Between a motor coil and the steel on one side of its tooth lies this insulation. The steel stack is 40 mm long. Seen from its end, the tooth's flank is 2.7 mm from the centreline, and along it the slot runs from 21.3 to 31 mm from the motor's axis, where shoe and back close it. The neighbouring tooth's half of the slot begins at a plane through the axis, 15 degrees from the centreline. The shoe ends 4.2 mm from the centreline, where its face has sloped down to 20.4 mm from the axis, yet the coil reaches further. A plastic cap, 1.5 mm thick and as wide as the tooth, covers each end of the tooth's steel, and the wire turns over it. The wire is 0.85 mm thick, runs on 200 V and reaches 110 °C, and space taken here is lost to copper. Each motor holds 24, or 480,000 a year.

Every tenth of thickness costs copper, so I use film rather than a moulded wall: PET, 0.2 mm thick. It is cut flat on a steel-rule die and folded hot into a channel, which is cheap at this number and needs no mould.

The channel's web lies on the tooth's flank and its outer leg on the back. The inner leg is square to the web while the shoe's face slopes away, so it meets the steel only near the fold and stands 0.9 mm off at the shoe's tip. That does no harm, as the film still lies between coil and steel. The inner leg reaches 5.5 mm from the centreline, 1.3 mm past the shoe, so the coil does not lie bare over the slot's opening. The boundary plane is 5.7 mm out at that height. The outer leg reaches 8 mm, where the plane is at about 8.3. Both therefore stay clear of the next tooth's liner.

At 41 mm long it stands 0.5 mm past the steel at each end, along the side of the plastic cap, and so keeps the wire off the stack's sharp edge before it turns over the cap. The folds are rounded, 0.4 mm outside and 0.2 mm inside.

The model, in OpenSCAD:

```openscad
// Slot liner. A channel of film on one side of a tooth; z = 0 is the middle of the stack.

$fn = 96;

STACK_L = 40;
TOOTH_W = 5.4;
SLOT_IN = 21.3;
SLOT_OUT = 31;
LINER = 0.2;
LINER_PROUD = 0.5;

COIL_IN = SLOT_IN + LINER;
COIL_OUT = SLOT_OUT - LINER;
COIL_CORE = TOOTH_W / 2 + LINER;
LINER_L = STACK_L + 2 * LINER_PROUD;
LINER_REACH = [5.5, 8];  // how far its inner and its outer leg reach to the side

tooth = TOOTH_W / 2;
narrow = LINER_REACH[0];
wide = LINER_REACH[1];
eps = 0.01;

// A rectangle between two corners, rounded on its side towards the tooth.
module rounded_outline(low, high, radius) {
    hull() {
        for (v = [low[1] + radius, high[1] - radius])
            translate([low[0] + radius, v])
                circle(radius);
        translate([low[0] + radius, low[1]])
            square([high[0] - low[0] - radius, high[1] - low[1]]);
    }
}

linear_extrude(height = LINER_L, center = true)
    difference() {
        rounded_outline([tooth, SLOT_IN], [wide, SLOT_OUT], 2 * LINER);
        rounded_outline([COIL_CORE, COIL_IN], [wide + eps, COIL_OUT], LINER);
        // the inner leg is the shorter one
        translate([narrow, SLOT_IN - eps])
            square([wide - narrow + eps, LINER + 2 * eps]);
    }
```
